We need a hand-turned sleeve that locks a drone's folding arm straight. Stations are along the arm from its fold pivot.

The fixed side is a cradle, 42 mm outside, open on one side, from a shoulder at 8 to its end at 38. It carries a coarse thread: 45 mm over the crests, 5 mm pitch, 15-degree flanks, from about 11 to 36. The arm's end lies in the cradle. It is 36 mm across up to 52, then a cone down to 34 mm at 58; beyond that the arm is a 30 mm tube. On the cradle's open side the arm's end has a keel 6 mm wide, flush with the cradle's 42 mm outside as far as 35 and then sloping away; it centres the sleeve there.

Shut, the sleeve must hold the cradle closed round the arm's end and leave no play, while the rotor bends the joint with 42 N m. It must not walk back under vibration. Opened, it stays on the tube where the user leaves it. Wet gloves, dust, spray. Quantity: 18,000 a year.

Play is the main enemy, so the sleeve pulls on a cone. Its nose matches the arm end's taper, and when new it stops 2 mm short of the shoulder, which leaves travel for wear.

The sleeve is 55 mm long and moulded in glass-filled nylon. The thread is then cut on a lathe, which spares the mould an unscrewing core and holds the bore to 42.2 mm, 0.1 mm a side over the cradle. That close bore is what hoops the cradle. The thread is chamfered at both ends, so no thin feather breaks off.

The wall is thinnest at the thread's relief, about 1.6 mm between the ribs. Twenty-four ribs, 37 mm long, stiffen it there and give wet gloves a grip.

In the nose, a groove 2 mm wide and 32.6 mm across takes an O-ring of 1.5 mm cord. Squeezed to 1.3 mm on the tube, it drags enough to stop the sleeve from walking back, and holds an open sleeve in place.

The model, in CadQuery:

```python
"""Lock sleeve.

z = 0 is the sleeve's mouth, and z runs outward along the arm. Shut and new, the mouth is at station 10 from the fold pivot:
that is HINGE_SHOULDER here, while the shoulder itself lies LOCK_TAKE_UP nearer the pivot, at 8.
"""

import math
import cadquery as cq

RIB_DRAFT = 0.6
HINGE_SHOULDER = 10
LOCK_CORE = 42
LOCK_DEPTH = 1.5
LOCK_PLAY = 0.1
LOCK_PITCH = 5
LOCK_L = 28
LOCK_FLANK = 15
LOCK_TIP = 2
END_D = 36
END_CONE = 52
END_NOSE = 58
END_NOSE_D = 34
SLEEVE_D, SLEEVE_L, SLEEVE_FLUTES, SLEEVE_GRIP = 49.5, 55, 24, 37
LOCK_TAKE_UP = 2  # travel left to the sleeve once its cone bears
DRAG_SET = 1.3
DRAG_GROOVE = 2
DRAG_AT = 52.7
TUBE_D = 30
LEAD_IN = 0.3


def tan(angle):
    return math.tan(math.radians(angle))


def spun(profile):
    """A profile of (radius, height) revolved about the z axis."""
    return cq.Workplane("XZ").polyline(profile).close().revolve(360, (0, 0, 0), (0, 1, 0))


def thread_turns(section, pitch, start, turns):
    """A section of (radius, height) swept along a right-hand helix, one solid for each turn."""
    helix = cq.Wire.makeHelix(pitch, pitch, section[0][0])
    turn = cq.Workplane("XZ").polyline(section).close().sweep(helix, isFrenet=True)
    return [turn.translate((0, 0, start + k * pitch)) for k in range(turns)]


def thread_form(r0, r1, tip, flank):
    """A tooth from radius r0 out to its tip at r1."""
    foot = tip / 2 + (r1 - r0) * tan(flank)
    return [(r0, -foot), (r1, -tip / 2), (r1, tip / 2), (r0, foot)]


THREAD_START = 1
SLEEVE_LIP = END_NOSE - HINGE_SHOULDER + LOCK_TAKE_UP + 0.3

bore = LOCK_CORE / 2 + LOCK_PLAY
root = bore + LOCK_DEPTH
first = THREAD_START - LOCK_PITCH  # height of the groove's middle on +x
relief = (LOCK_L + 1, LOCK_L + 8)
SLEEVE_ROOM = [(bore - 0.2, 0), (20.2, SLEEVE_GRIP), (END_D / 2, END_CONE - HINGE_SHOULDER),
               (END_NOSE_D / 2, END_NOSE - HINGE_SHOULDER), (END_NOSE_D / 2 - 0.1, SLEEVE_LIP),
               (TUBE_D / 2 + 0.3, SLEEVE_LIP), (TUBE_D / 2 + 0.2, SLEEVE_L)]

r = SLEEVE_D / 2
part = spun([(0, 0), (r, 0), (r - 0.45, SLEEVE_GRIP + 0.5), (22.6, 40.5), (20.6, SLEEVE_L - 4), (20, SLEEVE_L - 4),
             (19.4, SLEEVE_L), (0, SLEEVE_L)])

# grip ribs, from r - 1.5 to r + 0.8
ribs = (
    cq.Workplane("XY")
    .polarArray(r - 0.35, 0, 360, SLEEVE_FLUTES)
    .rect(2.3, 3.8)
    .extrude(SLEEVE_GRIP, taper=RIB_DRAFT)
)
part = part.union(ribs)
part = part.cut(spun([(0, 0), *SLEEVE_ROOM, (0, SLEEVE_L)]))

# An inside thread from its mouth to its relief, chamfered to the root at both
part = part.cut(spun([
    (0, 0),
    (root + LEAD_IN, 0),
    (bore, root + LEAD_IN - bore),
    (bore, relief[0] - (root + 0.1 - bore)),
    (root + 0.1, relief[0]),
    (root + 0.1, relief[1]),
    (0, relief[1]),
]))
turns = math.ceil((relief[0] - first) / LOCK_PITCH + 0.3)
for turn in thread_turns(thread_form(bore - 0.5, root, LOCK_TIP, LOCK_FLANK), LOCK_PITCH, first, turns):
    part = part.cut(turn)

# drag groove
groove_r = TUBE_D / 2 + DRAG_SET
part = part.cut(spun([
    (0, DRAG_AT - DRAG_GROOVE / 2),
    (groove_r, DRAG_AT - DRAG_GROOVE / 2),
    (groove_r, DRAG_AT + DRAG_GROOVE / 2),
    (0, DRAG_AT + DRAG_GROOVE / 2),
]))

result = part
```
